- Takes 25 A from a flat busbar 2 mm thick and passes it to a 4 mm² copper lead welded along its side. Plugged and unplugged off load.
- Datum: its back end, on the plug's cover.
- A moulded cell holds it: 8.2 mm to a floor, then a bore 2.2 mm wide and 7.4 mm high for the part that grips the bar. The shroud ends at 26.2 mm, and the tip must stay inside.
- The bar's edge comes in to 18.2 mm from the datum.
- The floor must stop it when the bar pulls, with 20 N and up to 35 N on dry surfaces.
- A fault lets through 200,000 A²s.
- Air in the cabinet reaches 50 °C.
- 80,000 a year.

Conductor and spring can be one flat piece here, so I stamp a fork from 1.5 mm phosphor bronze and silver it. It is 23.2 mm long, 3 mm short of the shroud's end.

The base, 8 × 9 mm, gives the weld its flank, and its shoulders catch on the cell's floor. Two legs share a slit 2.4 mm wide that ends in a 3 mm round eye. The rounded mouth is 1.5 mm wide, so the bar spreads each leg by 0.25 mm. I estimate 34 N a leg. The leg's root, 2.2 × 1.5 mm, then sees 34 × 12.4 / 1.21 = 350 MPa, which calls for hard strip with the legs along the grain. At a friction of 0.3 the pull is 2 × 34 × 0.3 = 20 N.

The legs have about 6.2 mm² together, 4 A/mm² at 25 A. The fault may warm them by some 170 K, to be tested. The jaws are shaved, since the gap sets the force.

The model, in CadQuery:

```python
"""Fork contact."""

import cadquery as cq

BAR_T = 2
FORK_T, FORK_L, BASE_L, BASE_H, LEGS_H, TIPS_H = 1.5, 23.2, 8, 9, 6.8, 6.4
SLIT, MOUTH, LEAD_IN, EYE_D, EYE_AT, GRIP_AT = 2.4, BAR_T - 0.85, 4.6, 3, 6, 20.8  # the mouth is 1.5 once it is rounded
FORK_BACK = [(0, BASE_H / 2, 0.8), (BASE_L, BASE_H / 2, 0.4), (BASE_L, LEGS_H / 2, 0.6), (FORK_L, TIPS_H / 2, 0.5)]  # (along, across, corner radius)
FORK_JAW = [(FORK_L, LEAD_IN / 2, 0.5), (GRIP_AT, MOUTH / 2, 2), (GRIP_AT - 2.5, SLIT / 2, 3), (EYE_AT, SLIT / 2, 0)]


def mirrored(half):
    """A closed outline from its half, mirrored in v."""
    return half + [(u, -v, r) for u, v, r in half[::-1]]


outline = mirrored(FORK_BACK + FORK_JAW)

fork = (
    cq.Workplane("XY")
    .workplane(offset=-FORK_T / 2)
    .polyline([p[:2] for p in outline])
    .close()
    .extrude(FORK_T)
)
for u, v, r in outline:
    if r:
        fork = fork.edges(cq.selectors.NearestToPointSelector((u, v, 0))).fillet(r)

eye = cq.Workplane("XY").center(EYE_AT, 0).circle(EYE_D / 2).extrude(FORK_T, both=True)

result = fork.cut(eye)
```
